A plastic cap closes the rear of a robot joint that works beside a coffee machine. The joint between cap and housing must keep out steam and splashed milk; there is no pressure.

- The housing is a barrel, 80 outside and 71 inside, cut off at 26° to square. The cap's rim follows the same slanted cut.
- Seen along the barrel's axis, the cap's rim bears from about radius 38 outward.
- Three screws at radius 33 pull the cap down on stops that leave a gap of 1.0 mm. Holes of 6.4 round these stops must stay clear.
- The M3 screws' heads bear on plastic, so the seal may push back only lightly.
- Caps come off for service and go on again.
- 300 a year.

A cylinder cut at 26° shows an ellipse, so the seal is an elliptical ring: 80 across the short axis and 80 / cos 26° = 89 along the other. It is flush with the barrel outside.

The stop holes reach out to radius 33 + 3.2 = 36.2. I make the ring 3 mm wide, to radius 37, which clears them by 0.8 and still lies about 2 mm under the cap's rim. A wider ring would soon run into the holes.

For the section I take closed-cell foam, 1.5 mm thick. In the 1.0 mm gap it is squeezed by a third: enough to follow rims that aren't quite flat, and soft enough for three small screws. Solid rubber would need much more force for the same take-up, and a moulded cord would need a groove in one of the two rims.

It is flat, so it is simply cut from sheet.

The part in build123d (millimetres):

```python
"""Small cap gasket."""

import math
from types import SimpleNamespace
from build123d import *

LARGE = SimpleNamespace(
    name="Large", d=100, axis=68, length=128, branch=63.5, socket=90, band=10.5, link_screw=4, link_screws=8,
    cap_edge=8, cap_screw_r=43, cap_angles=(45, 135, 225, 315), slant_z=98,
    room=90, passage=(80, 74), passage_up=0,  # cored inside
    flange=95, flange_t=8, pcd=84, screws=12, body=74, depth=25.5, bore=21, hollow=26,  # reducer
    out_d=62, out_pcd=46, out_screw=4, out_grip=5, in_d=34, in_pcd=27.5, in_z=45.5,
    stator=70, stack=18, coil=5, rim=2, gap_d=51, rotor_bore=40,  # motor
    shoulder=20, journal=17, shaft_bore=13, bearing=26, wall_z=75.5, hub_l=16, rotor_screw=20,  # rotor shaft and rear bearing
    brake=64, brake_t=12, tube=12, tube_bore=10, tube_bearing=18, tube_bearing_w=4, harness=8, ring_bore=14,
    board=75, plug_r=28.5, plug_h=16.5, brake_plug_r=31, rise=41.5, core=2, lead=1.7, lead_hole=6.5)  # drive board with JST VH sockets, and the leads
SMALL = SimpleNamespace(
    name="Small", d=80, axis=50, length=106, branch=51.5, socket=72, band=8.5, link_screw=3, link_screws=6,
    cap_edge=10, cap_screw_r=33, cap_angles=(0, 120, 240), slant_z=75,
    room=71, passage=(62, 52), passage_up=3,  # cored inside; the passage lies toward the cap, where it evens out the wall
    flange=74, flange_t=7, pcd=64, screws=8, body=54, depth=26, bore=14, hollow=18,  # reducer
    out_d=45, out_pcd=34, out_screw=3, out_grip=6, in_d=27, in_pcd=20.5, in_z=46.5,
    stator=50, stack=8, coil=4, rim=1.6, gap_d=35, rotor_bore=26,  # motor
    shoulder=14, journal=12, shaft_bore=9, bearing=21, wall_z=64.5, hub_l=14.2, rotor_screw=18,  # rotor shaft and rear bearing
    brake=54, brake_t=10, tube=8, tube_bore=7, tube_bearing=12, tube_bearing_w=3.5, harness=5.5, ring_bore=11,
    board=64, plug_r=25, plug_h=9.8, brake_plug_r=25, rise=33.8, core=1.3, lead=1.4, lead_hole=5.5)  # drive board with JST XH sockets, and the leads
SLANT = 26  # of the seam between housing and cap
BAND_T = 1
OUTPUT_Z = -5
CAN_WALL = 6
ROTOR_Z = 48.5
PIN_ANGLE = 202.5
LEAD_GROOVE, LEAD_FLOOR = 6, 0.6  # in the motor housing: the sleeved phase leads lie in it while the housing slides over them
RING_T = 1
RING_TOP = 4.5
HUB_PILOT = 1.8
HUB_THREAD = 3
HUB_LIP = 0.6
STANDOFF_H = 6
GASKET_T = 1.5
GASKET_W = 3
CUT = Mode.SUBTRACT


def sin(angle):
    return math.sin(math.radians(angle))


def cos(angle):
    return math.cos(math.radians(angle))


def tan(angle):
    return math.tan(math.radians(angle))


def polar(r, angle, z=0):
    return Vector(r * cos(angle), r * sin(angle), z)


for j in (LARGE, SMALL):
    j.can = j.body + 4  # pilot of the motor housing
    j.stack_z = ROTOR_Z + 2
    j.lead_z = j.stack_z + j.stack + (j.lead_hole + 0.5) / 2
    j.brake_z = j.wall_z + CAN_WALL
    j.brake_top = j.brake_z + j.brake_t
    j.shaft_end, j.tube_end = j.brake_top - 0.2, j.brake_top + RING_TOP - HUB_LIP
    j.thread, j.thread_z = j.journal - 1, j.shaft_end - HUB_THREAD  # the motor hub's thread and shoulder
    j.hub_z, j.ring_z = j.thread_z - HUB_PILOT, j.brake_top + RING_TOP - RING_T
    j.groove_r = j.stator / 2 - j.rim + 0.6 + LEAD_FLOOR + LEAD_GROOVE / 2
    j.board_z = j.brake_top + STANDOFF_H
    j.pin = polar(j.out_pcd / 2, PIN_ANGLE, OUTPUT_Z)
    j.link_at, j.link_r = j.band / 2, j.d / 2 - BAND_T - 0.3  # heads of the link screws: from the branch's face, and from its axis
    j.cap_seats = [polar(j.cap_screw_r, a, j.slant_z + j.cap_screw_r * cos(a) * tan(SLANT)) for a in j.cap_angles]
j = SMALL

with BuildPart() as part:
    with BuildSketch():
        Ellipse(j.d / 2 / cos(SLANT), j.d / 2)
        Ellipse((j.d / 2 - GASKET_W) / cos(SLANT), j.d / 2 - GASKET_W, mode=CUT)
    extrude(amount=GASKET_T)

result = part.part
```
